We need the front end piece of a 28.6 mm bore air cylinder, 600 a year. Its joint face meets a block with a 27 mm recess, 2.7 mm deep, through which air must reach a 13 mm central bore. An O-ring in that block, in a seat 31.9 mm wide and 1.4 mm deep, seals against the joint face. A 9.5 mm rod passes through the middle. On the opposite face sits a steel plate, and a rod bush enters there: 19 mm diameter, 6.2 mm deep, with an O-ring round it and a 22 x 1.5 mm flange that the plate traps.

Four #8-32 tie rods arrive from the joint side on a 28.6 mm square, pulling 1.8 kN each, and four #8-32 screws from the plate on the same square. A 3.2 mm dowel stands 15.9 mm off centre. Air comes through a 1/8 NPT port at up to 10.3 bar. It enters freely past a sprung 4.8 mm ball and leaves only past a needle; both valves screw in on 1/4-40 threads. Room is 42 mm square and 25 mm long.

Most of this piece is drilling and threading, so I use free-cutting steel: 38.1 mm square bar, turned for the round fits, then drilled and zinc plated. The thickness is 12.7 mm for the valves plus 6.35 mm for the bush, 19.05 mm in all.

One cross drilling holds both valves, needle at one end and ball at the other, and the port feeds it in the middle. It can't run through the centre because of the rod. At 7.9 mm toward the port it leaves 1.5 mm of wall to the rod hole and 1.1 mm between valve threads and tie-rod threads, so there is little choice. The port's hole must be milled flat at 11.8 mm deep, where 2.0 mm of wall is left to the rod hole: a common drill's point would go 2.6 mm deeper, break through and let air past the needle.

Tie rods and plate screws share four holes, tapped right through. A hollow register, 2.5 mm high, centres the next block and leaves a shallow air space inside. One 2 mm hole leads there from the needle's chamber and two from the ball's, because the ball can cover one. The bush's seat is 0.15 mm deeper than the bush, so the plate seats on the head.

The part in CadQuery (millimetres):

```python
"""Head. Its joint face lies at z = 0, its mounting face below."""

from math import radians, tan
import cadquery as cq


class Thread:
    def __init__(self, name, d, pitch, drill):
        self.name, self.d, self.pitch, self.drill = name, d, pitch, drill


IN = 25.4
UNC_8 = Thread("8-32", 4.17, IN / 32, 3.4)
UNS_14 = Thread("1/4-40", 6.35, IN / 40, 5.7)
NPT_18 = Thread("1/8-27 NPT", 10.2, IN / 27, 11 / 32 * IN)  # ASME B1.20.1, over the truncated roots; its gauge plane lies in the head's side
NPT_TAPER = 1 / 16
POINT = tan(radians(31))  # height of a 118 degree drill point for each mm of radius
EDGE, MOUTH, LEAD = 0.3, 0.3, 0.5  # edge break; chamfer on screw holes; lead-in of fits
SMALL_LEAD = 0.2
FIT = 0.05  # play of a pilot, taken off the male part
BUSH_PLAY = 0.15
SEAL_LEAD_L = 0.9  # length of a 30 degree lead-in that a seal passes
PILOT_D = 3 / 4 * IN
DOWEL_X = -5 / 8 * IN
DOWEL_DEPTH = 6.5
DOWEL_SLIP = 0.126 * IN
SQUARE, SQUARE_R, SEAM, TIE_XY = 3 / 2 * IN, 1.5, 0.2, 9 / 16 * IN
HEAD_T = 3 / 4 * IN
REGISTER_D = 27
REGISTER_BORE = 24.4
REGISTER_H = 2.5
ROD_HOLE_D = 10.5
BUSH_DEPTH, BUSH_FLANGE_D, BUSH_FLANGE_T, FLANGE_PLAY = IN / 4, 22, 1.5, 0.4
VALVE_Z, HEAD_VALVE_Y = IN / 4, -5 / 16 * IN  # from the block joint, and from the middle
PORT_THREAD_DEPTH, PORT_DEPTH = 10.3, 11.8  # a short-projection tap leaves 7.9 of full thread, and a tight fitting takes 6.9
ORIFICE_D = 2.4
TRANSFER_D = 2
TRANSFER_X = 7.4
SECOND_TRANSFER_X, SECOND_TRANSFER_Y = 8.7, 2.5  # the ball's chamber has two ways out, of which the ball can cover only one
CHAMBER_D = 4.2
CHAMBER_DEPTH = 12.9
CHECK_DEPTH = 12.6
BALL_SEAT_D = 3.9  # a 90 degree cone, which the nitrile ball touches 0.5 outside the orifice
FITTING_SEAT_D = 7.1
FITTING_NECK_L = 1.3
FITTING_THREAD_DEPTH = 9
BALL_SEAT_DEPTH = CHECK_DEPTH + (UNS_14.drill - BALL_SEAT_D) / 2 * POINT


def corners(a, b):
    return [(-a, -b), (a, -b), (a, b), (-a, b)]


def facing(normal, point, tool):
    """A tool placed on a face, with its z pointing out of it."""
    return tool.val().moved(cq.Plane(origin=point, normal=normal).location)


def drilled_depth(thread, depth):
    """Depth of the full drill under a blind thread."""
    return round(depth + 1.5 * thread.pitch + 0.15, 1)


def turned(*points):
    """A round piece, from the (diameter, z) points of half its section."""
    section = cq.Workplane("XZ").polyline([(d / 2, z) for d, z in points]).close()
    return section.revolve(360, (0, 0, 0), (0, 1, 0))


def bored(d, depth):
    """A flat-bottomed hole, down from z = 0."""
    return cq.Workplane("XY").circle(d / 2).extrude(-depth)


def drilled(d, depth, mouth=0):
    """A hole that ends in the drill's point."""
    top = [(d + 2 * mouth, 0), (d, -mouth)] if mouth else [(d, 0)]
    return turned((0, 0), *top, (d, -depth), (0, -depth - d / 2 * POINT))


def fitting_bore(depth):
    """Section of the O-ring seat and thread for a gland or plug, drilled on to that depth."""
    return [
        (0, 0),
        (FITTING_SEAT_D + 2 * SMALL_LEAD, 0),
        (FITTING_SEAT_D, -SMALL_LEAD),
        (FITTING_SEAT_D, -FITTING_NECK_L),
        (UNS_14.d, -FITTING_NECK_L),
        (UNS_14.d, -FITTING_THREAD_DEPTH),
        (UNS_14.drill, -FITTING_THREAD_DEPTH),
        (UNS_14.drill, -depth),
    ]


def needle_bore():
    """The gland's bore, and the chamber over the needle's seat."""
    depth = drilled_depth(UNS_14, FITTING_THREAD_DEPTH)
    gland = turned(*fitting_bore(depth), (0, -depth - UNS_14.drill / 2 * POINT))
    return gland, drilled(CHAMBER_D, CHAMBER_DEPTH)


def transfer_places(y):
    """On the joint face: one hole over the needle's chamber, two over the ball's."""
    return [(TRANSFER_X, y, 0), (-TRANSFER_X, y, 0), (-SECOND_TRANSFER_X, y + SECOND_TRANSFER_Y, 0)]


def speed_control(part, y, z):
    """The port feeds a cross drilling with a needle seat at one end and a ball seat at the other."""
    port = (  # 1/8 NPT port
        turned(
            (0, 0),
            (NPT_18.d, 0),
            (NPT_18.d - PORT_THREAD_DEPTH * NPT_TAPER, -PORT_THREAD_DEPTH),
            (0, -PORT_THREAD_DEPTH),
        ),
        turned((0, 0), (NPT_18.d + 2 * MOUTH, 0), (0, -NPT_18.d / 2 - MOUTH)),
        bored(NPT_18.drill, PORT_DEPTH),
    )
    for tool in port:
        part = part.cut(facing((0, -1, 0), (0, -SQUARE / 2, z), tool))

    for tool in (*needle_bore(), bored(ORIFICE_D, SQUARE)):
        part = part.cut(facing((1, 0, 0), (SQUARE / 2, y, z), tool))

    check = turned(
        *fitting_bore(CHECK_DEPTH),
        (BALL_SEAT_D, -BALL_SEAT_DEPTH),
        (0, -BALL_SEAT_DEPTH - BALL_SEAT_D / 2),
    )
    part = part.cut(facing((-1, 0, 0), (-SQUARE / 2, y, z), check))

    for place in transfer_places(y):  # from both chambers to the joint face
        part = part.cut(drilled(TRANSFER_D, VALVE_Z).translate(place))
    return part


def bush_seat():
    """The head's bore for the rod bush, from the mounting face in."""
    recess, flange = BUSH_FLANGE_D + FLANGE_PLAY, BUSH_FLANGE_T + BUSH_PLAY - HEAD_T
    return [(recess, -HEAD_T), (recess, flange), (PILOT_D + 2 * LEAD, flange), (PILOT_D, flange + SEAL_LEAD_L), (PILOT_D, BUSH_DEPTH - HEAD_T)]


register = (
    cq.Workplane("XY")
    .circle((REGISTER_D - FIT) / 2)
    .extrude(REGISTER_H)
    .edges(">Z")
    .chamfer(SMALL_LEAD)
    .cut(cq.Workplane("XY").circle(REGISTER_BORE / 2).extrude(REGISTER_H))
)

head = (
    cq.Workplane("XY")
    .rect(SQUARE, SQUARE)
    .extrude(-HEAD_T)
    .edges("|Z")
    .fillet(SQUARE_R)
    .faces("|Z")
    .edges()
    .chamfer(SEAM)
    .union(register)
)
head = (
    head.copyWorkplane(cq.Workplane("XY"))
    .pushPoints([(0, 0)])
    .cskHole(ROD_HOLE_D, ROD_HOLE_D + 2 * LEAD, 90)
)
head = head.cut(turned((0, -HEAD_T), *bush_seat(), (0, BUSH_DEPTH - HEAD_T)))
head = (
    head.copyWorkplane(cq.Workplane("XY"))
    .pushPoints(corners(TIE_XY, TIE_XY))  # tie rods from above, the plate's screws from below
    .cskHole(UNC_8.d, UNC_8.d + 2 * MOUTH, 90)
)
head = head.cut(facing((0, 0, -1), (DOWEL_X, 0, -HEAD_T), drilled(DOWEL_SLIP, DOWEL_DEPTH, EDGE)))
head = speed_control(head, HEAD_VALVE_Y, -VALVE_Z)

result = head
```
